- Holds both ankle servos of a walking robot's left leg, between shin and foot.
- Datum: on the ankle pitch axis, which runs along x; x outward, y back, z up, in mm.
- Pitch servo: base x 18, shaft inward, motor end back.
- Roll servo: axis along y at x 0, z −12.5; base y 19.5, shaft forward, motor end outward.
- Both: case 22.8 × 12.2 × 23, gear boss to 28.5, shaft 6 from one end, tabs 4.7 beyond each end, lead at the shaft's end.
- Shin plates: inner faces at x −13.8 and 23. Foot's lugs: inner faces at y −12.3 and 24.5. In each pair the one behind the servo's base turns on an M2 screw with a 3 mm shoulder.
- The foot's tray has its floor at z −35, and rolls 60° one way and 25° the other.
- Load: 7 N on one foot; 0.21 N m at stall.
- Yearly: 50.

With 12.5 mm between the axes and cases 12.2 mm wide, only 0.3 mm is left between the servos. There is no room for a floor where they cross, so their pockets open into each other and the walls round them do the carrying. The pitch servo drops in from above and the roll servo from below.

The block is PLA, printed underside down, 32.7 × 36 mm in plan without the pivot's low boss, and 24.8 mm high. Inward it ends level with the pitch servo's gear boss, which stands free. Along the roll axis it leaves 0.4 mm to each of the foot's lugs.

The pitch servo is held by M2 screws in square nuts. The one in front is 12 mm long and also ties the open groove round the tab. Tapping screws hold the roll servo. Both leads leave through one slot in the back, and brass inserts take the pivot screws.

The model, in CadQuery:

```python
"""Left ankle block."""

import cadquery as cq

SERVO_NEAR, SERVO_FAR, SERVO_WIDE = -6, 16.8, 12.2
SERVO_TOP = 23
BOSS_TOP = 28.5
BOSS_D = 11.8
IDLER_BOSS_D = 5.6
TAB_UNDER, TAB_TOP, TAB_OUT, TAB_HOLE_OUT = 18.5, 21, 4.7, 2.35
TAB_HOLES = (SERVO_NEAR - TAB_HOLE_OUT, SERVO_FAR + TAB_HOLE_OUT)
SPLINE_D = 4.8
LEAD_Z = 3  # the lead leaves the case at the shaft's end, this far above its base
HUB_D = 7
HORN_UNDER = 31.8
FIT, GAP, LEAD_IN = 0.2, 0.4, 0.5  # a side in a pocket; between links that turn; chamfer at a mouth
PILOT_D = 1.6
CLEAR_D = 2.4
ACCESS_D = 4.2
ACCESS_SLOT = 3
BOSS_ROOM = 0.3
RIB_D = 2
CRUSH = 0.05
NUT_FLATS, NUT_THICK, NUT_SEAT = 4, 1.2, 14.4  # DIN 562 M2, and where it bears along the servo's shaft
NUT_STOP = (0.5, 0.9)  # height and length of the two shoulders in a nut's slot
SIDE_SLOT = (1.4, 4.4, 1.2)  # slots beside the servos' tabs
FRONT_WALL = 5.9
TAB_GROOVE, NUT_WINDOW = 3.8, 4.2  # across the front of thigh and ankle: the open groove in which the tab shows, and the window beside it
BRIDGE_SEAT, BRIDGE_PAD_D = 24.6, 4  # the screw that bridges that groove: where its head bears along the servo's shaft, and the pad that it draws onto the tab
LEAD_WAY, LEAD_BAY, LEAD_GROOVE, LEAD_SIDE = 4.4, 3.9, 1.7, 4.4  # a lead turns in a bay, and runs back in a groove beside the pivot
BASE_WALL = 2
PIVOT_PAD = 4
PIVOT_WALL, CARRIER_TOP = 4.6, 31.4
HORN_CHEEK = 4
SHOULDER_D = 3
SHOULDER_SUNK = 1
INSERT_D = 3
BASE_Y, BASE_X = 14.2, 18  # a servo's base from its link's middle: shaft forward, shaft inward
CARRIER_Y = (BASE_Y - CARRIER_TOP, BASE_Y + PIVOT_WALL)
HIP_PITCH_Y = -8.5
KNEE_Y = 3.2
ANKLE_DROP = 12.5
ANKLE_Y = HIP_PITCH_Y + KNEE_Y
BOSS_R = 3
PIVOT_BOSS_D = 8
GEAR_END = BASE_X - BOSS_TOP
RIM = SERVO_WIDE / 2 + 0.6
ANKLE_OUT = 22.2
ANKLE_SLOT_Y = (9.3, 16.3)
ANKLE_UNDER = 5.6
FORE, AFT, OUT, IN = (0, -1, 0), (0, 1, 0), (1, 0, 0), (-1, 0, 0)
SEATS = {
    "ankle pitch": cq.Plane((BASE_X, 0, 0), AFT, IN),
    "ankle roll": cq.Plane((0, BASE_Y - ANKLE_Y, -ANKLE_DROP), OUT, FORE),
}
FIXINGS = {"ankle roll": ("shaft", "base"), "ankle pitch": ("bridge", "nut")}


def block(xs, ys, zs):
    """A box between two values on each axis."""
    size = [abs(b - a) for a, b in (xs, ys, zs)]
    return cq.Workplane("XY").box(*size, centered=False).translate((min(xs), min(ys), min(zs)))


def rod(d, z0, z1, x=0):
    return cq.Workplane("XY", origin=(x, 0, z0)).circle(d / 2).extrude(z1 - z0)


def funnel(d, z):
    """The lead-in at the mouth of a hole that runs up from z along the z axis."""
    return cq.Solid.makeCone(d / 2 + LEAD_IN, d / 2, LEAD_IN, cq.Vector(0, 0, z), cq.Vector(0, 0, 1))


def seated(joint, body):
    """A body drawn about a servo's shaft, moved to that servo's seat."""
    return body.val().moved(cq.Location(SEATS[joint]))


def nut_slot(reach):
    """About the screw's axis, with the servo toward -x. The nut goes in from the servo's pocket, between two crush ribs and up to two shoulders, and the servo shuts it in; the slot runs on to the outside, for a pin to push it out."""
    half, wall, stop, zs = NUT_FLATS / 2 + FIT, FIT - TAB_HOLE_OUT, NUT_FLATS / 2 + CRUSH, (NUT_SEAT - NUT_THICK - 2 * FIT, NUT_SEAT)
    side = [(-TAB_HOLE_OUT, half + LEAD_IN), (wall, half + LEAD_IN), (wall + LEAD_IN, half), (stop, half), (stop, half - NUT_STOP[0]),
            (stop + NUT_STOP[1], half - NUT_STOP[0]), (stop + NUT_STOP[1], half), (reach, half)]
    plane = cq.Workplane("XY", origin=(0, 0, zs[0]))
    rib_y = (NUT_FLATS + RIB_D) / 2 - CRUSH
    ribs = plane.pushPoints([(0, -rib_y), (0, rib_y)]).circle(RIB_D / 2).extrude(zs[1] - zs[0])
    slot = (
        cq.Workplane("XY", origin=(0, 0, zs[0]))
        .polyline([(x, -y) for x, y in side] + side[::-1])
        .close()
        .extrude(zs[1] - zs[0])
    )
    return slot.cut(ribs)


def nut_window(x, out):
    """The square window in a carrier's front: a shallow mouth over the nut's slot, and beside the nut a pocket in which the screw's tip shows."""
    face, ys, foot = x + out * (FRONT_WALL - TAB_HOLE_OUT), (-NUT_FLATS / 2 - FIT, NUT_FLATS / 2 + FIT), NUT_SEAT - NUT_WINDOW
    return block((face, face - out * LEAD_IN), ys, (foot, NUT_SEAT)).union(block((face, x), ys, (foot, NUT_SEAT - NUT_THICK - 2 * FIT)))


def servo_pocket(joint, mouth, reach=14):
    """Room for an MG90S (22.8 x 12.2 x 28.5) that drops in sideways with its lead, from the seat's -y side, with its tab grooves and screw holes; the grooves run through the walls at both ends."""
    ends, top = (SERVO_NEAR - FIT, SERVO_FAR + FIT), BOSS_TOP + BOSS_ROOM
    across = (SERVO_WIDE / 2 + FIT, -reach)
    length, height = ends[1] - ends[0], SERVO_TOP + FIT
    flare = (
        cq.Workplane("XZ", origin=(sum(ends) / 2, LEAD_IN - mouth, (SERVO_TOP - FIT) / 2))
        .rect(length, height)
        .workplane(offset=LEAD_IN)
        .rect(length + 2 * LEAD_IN, height + 2 * LEAD_IN)
        .loft()
    )
    pocket = (
        block(ends, across, (-FIT, top))
        .union(flare)
        .union(rod(HUB_D + 2 * GAP, BOSS_TOP, CARRIER_TOP + FIT))
        .union(block((-SPLINE_D / 2 - BOSS_ROOM, SPLINE_D / 2 + BOSS_ROOM), (0, -reach), (BOSS_TOP, CARRIER_TOP + FIT)))
    )
    for case_end, x, out, fixing in zip((SERVO_NEAR, SERVO_FAR), TAB_HOLES, (-1, 1), FIXINGS[joint]):
        groove = {"base": (TAB_UNDER - BOSS_ROOM, TAB_TOP), "bridge": (TAB_UNDER, TAB_UNDER + TAB_GROOVE)}.get(fixing, (TAB_UNDER, TAB_TOP + BOSS_ROOM))
        head = BRIDGE_SEAT if fixing == "bridge" else TAB_TOP
        slot = block((case_end, case_end + out * (TAB_OUT + BOSS_R)), across, groove)
        if fixing == "bridge":
            # The pad's cone leads the tab in
            rise = groove[1] - TAB_TOP
            slot = slot.cut(cq.Workplane(obj=cq.Solid.makeCone(BRIDGE_PAD_D / 2, BRIDGE_PAD_D / 2 + rise, rise, cq.Vector(x, 0, TAB_TOP), cq.Vector(0, 0, 1))))
            pocket = pocket.union(nut_window(x, out))
        pocket = pocket.union(slot)
        # The screw head's bore opens into the pocket
        pocket = pocket.union(block((x, x - out * ACCESS_D), (-ACCESS_SLOT / 2, ACCESS_SLOT / 2), (-FIT, TAB_UNDER) if fixing == "base" else (head, top)))
        if fixing == "base":
            pocket = pocket.union(rod(ACCESS_D, -PIVOT_WALL, TAB_UNDER, x))
            pocket = pocket.union(rod(PILOT_D, TAB_TOP, TAB_TOP + 7, x))
        elif fixing == "shaft":
            pocket = pocket.union(rod(ACCESS_D, TAB_TOP, CARRIER_TOP, x))
            pocket = pocket.union(rod(PILOT_D, TAB_UNDER - 7, TAB_UNDER, x))
        else:
            pocket = pocket.union(rod(ACCESS_D + FIT, head, HORN_UNDER + HORN_CHEEK, x))
            pocket = pocket.union(rod(CLEAR_D, TAB_UNDER - 8.5, head, x))
            pocket = pocket.union(nut_slot(reach).rotate((0, 0, 0), (0, 0, 1), 90 - 90 * out).translate((x, 0, 0)))
    if "bridge" in FIXINGS[joint]:
        # A step under the free gear end stiffens the floor
        pocket = pocket.cut(block((BOSS_D / 2 + BOSS_ROOM, ends[1]), (across[0], IDLER_BOSS_D / 2 + BOSS_ROOM), (SERVO_TOP + BOSS_ROOM, top)))
    pocket = (
        pocket.union(rod(INSERT_D, -PIVOT_WALL, 0))
        .union(rod(SHOULDER_D + FIT / 2, -PIVOT_WALL, SHOULDER_SUNK - PIVOT_WALL))
        .union(funnel(SHOULDER_D + FIT / 2, -PIVOT_WALL))
        .union(block((PIVOT_PAD, ends[1]), across, (BASE_WALL - PIVOT_WALL, 0)))
    )
    # The lead's bay and groove
    groove_end = ends[1] + (reach if "nut" in FIXINGS[joint] else 0)
    pocket = (
        pocket.union(block((SERVO_NEAR - LEAD_BAY, SERVO_NEAR), (LEAD_WAY / 2, -reach), (-LEAD_GROOVE, LEAD_Z + LEAD_GROOVE)))
        .union(block((SERVO_NEAR, groove_end), (-(LEAD_SIDE - LEAD_WAY / 2 + GAP), -reach), (-LEAD_GROOVE, 0)))
    )
    return seated(joint, pocket)


def side_slot(place):
    """A slot in a face that looks along x; on this block it just breaks into the access bore of the roll servo's outer tab screw."""
    return block((-SIDE_SLOT[2], 0), (-SIDE_SLOT[0] / 2, SIDE_SLOT[0] / 2), (-SIDE_SLOT[1] / 2, SIDE_SLOT[1] / 2)).translate(place)


def make_left_ankle_block():
    ys, roll_y = (CARRIER_Y[0] - ANKLE_Y, CARRIER_Y[1] - ANKLE_Y), BASE_Y - ANKLE_Y
    ankle = (
        block((GEAR_END, ANKLE_OUT), ys, (-ANKLE_DROP - ANKLE_UNDER, RIM))
        .union(seated("ankle pitch", rod(PIVOT_BOSS_D, -PIVOT_WALL, 0)))
        .cut(servo_pocket("ankle pitch", mouth=RIM))
        .cut(servo_pocket("ankle roll", mouth=ANKLE_UNDER))
        .cut(seated("ankle roll", rod(PILOT_D, TAB_TOP, CARRIER_TOP, TAB_HOLES[1])))
    )
    # The roll servo's inner screw and its lead's bay are open toward the other ankle
    ankle = (
        ankle.cut(seated("ankle roll", block((GEAR_END, TAB_HOLES[0]), (-ACCESS_D / 2, ACCESS_D / 2), (TAB_TOP, CARRIER_TOP))))
        .cut(block((GEAR_END, SERVO_NEAR), (roll_y - LEAD_Z - LEAD_GROOVE, roll_y + LEAD_GROOVE), (-ANKLE_DROP - ANKLE_UNDER, LEAD_WAY / 2 - ANKLE_DROP)))
    )
    for y in ANKLE_SLOT_Y:
        ankle = ankle.cut(side_slot((ANKLE_OUT, y, -ANKLE_DROP)))
    # Both leads leave by one slot in the back
    return ankle.cut(block((BASE_X - LEAD_Z - 2, BASE_X + LEAD_GROOVE), (SERVO_FAR - 1, ys[1]), (-ANKLE_DROP, RIM)))


result = make_left_ankle_block()
```
